- 6000 a year, twelve in each heat exchanger.
- Closes the end of an aluminium 3003 water pipe, 35 outside and 32 inside, for good.
- Datum: the pipe's end face. Nothing may stand out beyond it.
- Inward: the nearest side opening in the pipe's wall starts 6.9 mm from the end and must stay free.
- Pressure: 5 bar in use, 7.5 bar at test, pushing outward with 600 N.
- The pipe passes through a brazing furnace with the rest of its core, and comes out soft. Its surface carries no filler.
- Treated water inside, damp air outside.

A flat disc would have only its thin edge to join, so the cap is a shallow cup pushed in, floor first, until its rim is flush. It is blanked and drawn from clad 3003 brazing sheet. The cladding brings the filler that the pipe lacks, and the cap is joined in the same furnace pass.

The outside is 31.9 across, which leaves a 0.05 mm gap for the braze. The cup is 7 deep with a 3 mm outer corner. That gives 4 mm of straight wall to braze and keeps the corner off the side opening. The joint carries 600 N ÷ 400 mm² = 1.5 MPa.

The sheet is 2 mm thick because of the floor. At 7.5 bar it bends with 0.75 × 0.75 × 13.95² ÷ 2² = 27 MPa, against about 40 MPa yield after brazing. In 1.5 mm sheet it would be 52 MPa.

The model, in CadQuery:

```python
"""Header cap. A drawn cup, pushed into the header's end until its rim is flush."""

import cadquery as cq

HEADER_D = 35
HEADER_WALL = 1.5
BRAZE_GAP = 0.05
CAP_R, CAP_L, CAP_T, CAP_BEND = HEADER_D / 2 - HEADER_WALL - BRAZE_GAP, 7, 2, 1

cap = (
    cq.Workplane("XY")
    .circle(CAP_R)
    .extrude(-CAP_L)
    .edges("<Z")
    .fillet(CAP_BEND + CAP_T)
    .faces(">Z")
    .shell(-CAP_T)
)

result = cap
```
